In this walking robot two crank wheels side by side carry one plate. Yours is the front one; 20,000 a year. Heights are from the gear cover's face.

- Journal on the cover: 6.6 mm thick up to 3.4 mm, with a 0.8 mm fillet at its foot, then 4.2 mm thick up to 4.5 mm. A 5.4 mm washer head sits on its end.
- Driving pinion: 10 teeth, module 0.8, shifted out by 0.3 module, 14 mm away, with teeth up to height 3.7.
- Second wheel: 23.2 mm away, at the same height.
- Plate: an eye with a 4.35 mm bore, from height 5.5 to 9.2, has to run on a circle of 5 mm radius. It must not come off.

Reduction 2.5 to 1. Seen from the plate's side, one tooth lies 6.5 degrees counterclockwise of the line to the eye, which keeps both wheels in phase. The eye pushes with up to 65 N.

Twenty-five teeth of module 0.8 give the 2.5 to 1. They are shifted in by 0.3 module, as the pinion's are shifted out, so 14 mm stays the right centre distance. Acetal serves for teeth, bore and pin alike, in one moulding.

The bore is stepped like the journal, with 0.15 mm of play on the thick part, and its mouth is bevelled to clear the fillet. On the back a smooth land stands 0.2 mm proud, so the teeth never rub on the cover. A ring-shaped recess evens out the walls, with a rib left under the pin.

The crank pin is 4.2 mm thick and 3.9 mm long. That gives the 3.7 mm eye a little float under a washer-head screw. With 65 N about 2 mm up, the pin sees 18 MPa; acetal yields near 65.

A rim of 22.4 mm closes the teeth on one side and leaves 0.8 mm to the other wheel's rim. A notch in it shows a tooth gap at assembly. The timing is right when both wheels' pins point the same way; their notches then stand 13 degrees apart, so they must not be lined up.

The model, in CadQuery:

```python
"""Front crank wheel. z = 0 is its back, 0.1 mm above the gear cover's face; z points to the plate, and the crank pin lies on x."""

from math import acos, atan2, cos, degrees, hypot, pi, radians, sin, tan
import cadquery as cq

WALL = 1.5
DRAFT = 0.6
CLOSE = 0.15
PILOT = 1.65
JOURNAL, JOURNAL_HEAD = 4.2, 5.4  # moulded pivots under washer-head screws
CRANK_POSE = 22  # past bottom dead centre
FINE, COARSE, SHIFT = 0.5, 0.8, 0.3
PINION_TEETH = 12
WHEEL_TEETH = 32
PINK_TEETH = 34
PINK_PINION = 10
OUTPUT_TEETH = 10
CRANK_TEETH = 25
THROW, CRANK_HALF, CRANK_Z, CRANK_D = 5, 11.6, 82.2, 22.4
CRANK_T = 5.3
CRANK_TEETH_T = 4.2
CRANK_HUB_L = 4.3
CRANK_PIN_TOP = 9.2
CRANK_RELIEF, CRANK_LAND = 0.2, (7.3, 8.6)  # a smooth land on the wheel's back keeps its teeth off the cover
CRANK_ROOT_D, CRANK_ROOT_L, CRANK_ROOT_FILLET = 6.6, 3.3, 0.8  # it runs on the thick root of a stepped journal, whose tip only takes the screw
CROWN_AT = (-6.6, 77.8)
WALK_TILT = 12.5


def polar(radius, angle):
    return radius * cos(radians(angle)), radius * sin(radians(angle))


def bearing(a, b):
    return degrees(atan2(b[1] - a[1], b[0] - a[0]))


def step(start, length, angle):
    return tuple(u + v for u, v in zip(start, polar(length, angle)))


def meet(a, from_a, b, from_b):
    """The point at these distances from a and b, left of the line from a to b."""
    span = hypot(b[0] - a[0], b[1] - a[1])
    return step(a, from_a, bearing(a, b) + degrees(acos((from_a**2 + span**2 - from_b**2) / (2 * from_a * span))))


def turned(profile):
    """A body of revolution about z, from (radius, height) points."""
    return cq.Workplane("XZ").polyline(profile).close().revolve(360, (0, 0), (0, 1))


def gear(module, teeth, shift, top, bottom, phase=0, addendum=1.0, dedendum=1.25, backlash=0.16):
    """A 20 degree involute gear with a tooth at phase, narrowing from top to bottom; backlash in modules."""
    pitch, pressure = module * teeth / 2, radians(20)
    base, root, tip = pitch * cos(pressure), pitch + module * (shift - dedendum), pitch + module * (shift + addendum)
    involute = lambda a: tan(a) - a
    half = lambda r: degrees((pi / 2 + 2 * shift * tan(pressure) - backlash) / teeth + involute(pressure) - involute(acos(min(base / r, 1))))
    start = max(base, root)
    middle = (start + tip) / 2
    foot = half(start)
    plane = cq.Workplane("XY", origin=(0, 0, top))

    # flat tooth gaps make the core a regular polygon, with a corner under each tooth
    flat = root * cos(radians(180 / teeth - foot))
    core = plane.polygon(teeth, 2 * flat / cos(pi / teeth)).extrude(bottom - top, taper=DRAFT)
    tooth = (
        plane.moveTo(*polar(root - 1, -foot))
        .lineTo(*polar(start, -foot))
        .threePointArc(polar(middle, -half(middle)), polar(tip, -half(tip)))
        .lineTo(*polar(tip, half(tip)))
        .threePointArc(polar(middle, half(middle)), polar(start, foot))
        .lineTo(*polar(root - 1, foot))
        .close()
        .extrude(bottom - top, taper=DRAFT)
        .val()
    )
    ring = cq.Workplane("XY").polarArray(0, 0, 360, teeth).eachpoint(lambda loc: tooth.moved(loc), True)
    return core.union(ring).rotate((0, 0, 0), (0, 0, 1), phase)


def meshed(phase, teeth, direction, mate_teeth):
    """The phase of the gear that lies in that direction and meshes with this one."""
    return direction + 180 + 180 / mate_teeth + (direction - phase) * teeth / mate_teeth


def centres(module, *teeth):
    return module * sum(teeth) / 2


CRANKS = [(CRANK_HALF, CRANK_Z), (-CRANK_HALF, CRANK_Z)]
ORANGE_AT = meet(CRANKS[1], centres(COARSE, OUTPUT_TEETH, CRANK_TEETH), CRANKS[0], centres(COARSE, OUTPUT_TEETH, CRANK_TEETH))
PINK_AT = meet(ORANGE_AT, centres(FINE, PINK_PINION, WHEEL_TEETH), CROWN_AT, centres(FINE, PINION_TEETH, PINK_TEETH))
CRANK_SPIN = 90 + CRANK_POSE
CROWN_SPIN = 180 + WALK_TILT
PINK_SPIN = meshed(CROWN_SPIN, PINION_TEETH, -bearing(CROWN_AT, PINK_AT), PINK_TEETH)
ORANGE_SPIN = meshed(PINK_SPIN, PINK_PINION, -bearing(PINK_AT, ORANGE_AT), WHEEL_TEETH)
CRANK_PHASES = [meshed(ORANGE_SPIN, OUTPUT_TEETH, -bearing(ORANGE_AT, c), CRANK_TEETH) - CRANK_SPIN for c in CRANKS]
phase = CRANK_PHASES[0]

root, web = (CRANK_ROOT_D + CLOSE) / 2, CRANK_T - WALL
wheel = gear(COARSE, CRANK_TEETH, -SHIFT, CRANK_TEETH_T, CRANK_RELIEF, phase)
wheel = wheel.union(cq.Workplane("XY").circle(CRANK_LAND[1]).extrude(CRANK_RELIEF))
wheel = wheel.union(cq.Workplane("XY", origin=(0, 0, CRANK_TEETH_T)).circle(CRANK_D / 2).extrude(CRANK_T - CRANK_TEETH_T))

lean = web * tan(radians(1))
wheel = wheel.cut(turned([(root + WALL, 0), (CRANK_LAND[0], 0), (CRANK_LAND[0] - lean, web), (root + WALL + lean, web)]))
wheel = wheel.union(
    cq.Workplane("XY", origin=((root + 1 + CRANK_LAND[1]) / 2, 0, web))
    .rect(CRANK_LAND[1] - root - 1, JOURNAL)
    .extrude(-1.4, taper=1)
)  # under the pin

wheel = wheel.union(cq.Workplane("XY", origin=(THROW, 0, CRANK_T)).circle(JOURNAL / 2).extrude(CRANK_PIN_TOP - CRANK_T))
wheel = wheel.cut(
    cq.Workplane("XY", origin=(THROW, 0, CRANK_PIN_TOP))
    .circle(PILOT / 2)
    .extrude(web - 0.3 - CRANK_PIN_TOP, taper=DRAFT)
)  # for a tapping screw

lead_in, step_at, tip = CRANK_ROOT_FILLET - 0.2, CRANK_ROOT_L + 0.1, JOURNAL / 2 + CLOSE
wheel = wheel.cut(turned([(0, 0), (root + lead_in, 0), (root, lead_in), (root - 0.03, step_at), (tip, step_at), (tip, CRANK_HUB_L), (0, CRANK_HUB_L)]))
wheel = wheel.cut(cq.Workplane("XY", origin=(0, 0, CRANK_HUB_L)).circle((JOURNAL_HEAD + 0.3) / 2).extrude(CRANK_T - CRANK_HUB_L))

notch = phase + round((150 - phase) * CRANK_TEETH / 360 - 0.5) * 360 / CRANK_TEETH + 180 / CRANK_TEETH
wheel = wheel.cut(
    cq.Workplane("XY", origin=(0, 0, CRANK_TEETH_T))
    .polyline([(10.1, -0.3), (11.5, -0.9), (11.5, 0.9), (10.1, 0.3)])
    .close()
    .extrude(CRANK_T - CRANK_TEETH_T)
    .rotate((0, 0, 0), (0, 0, 1), notch)
)  # notch over a tooth gap

result = wheel
```
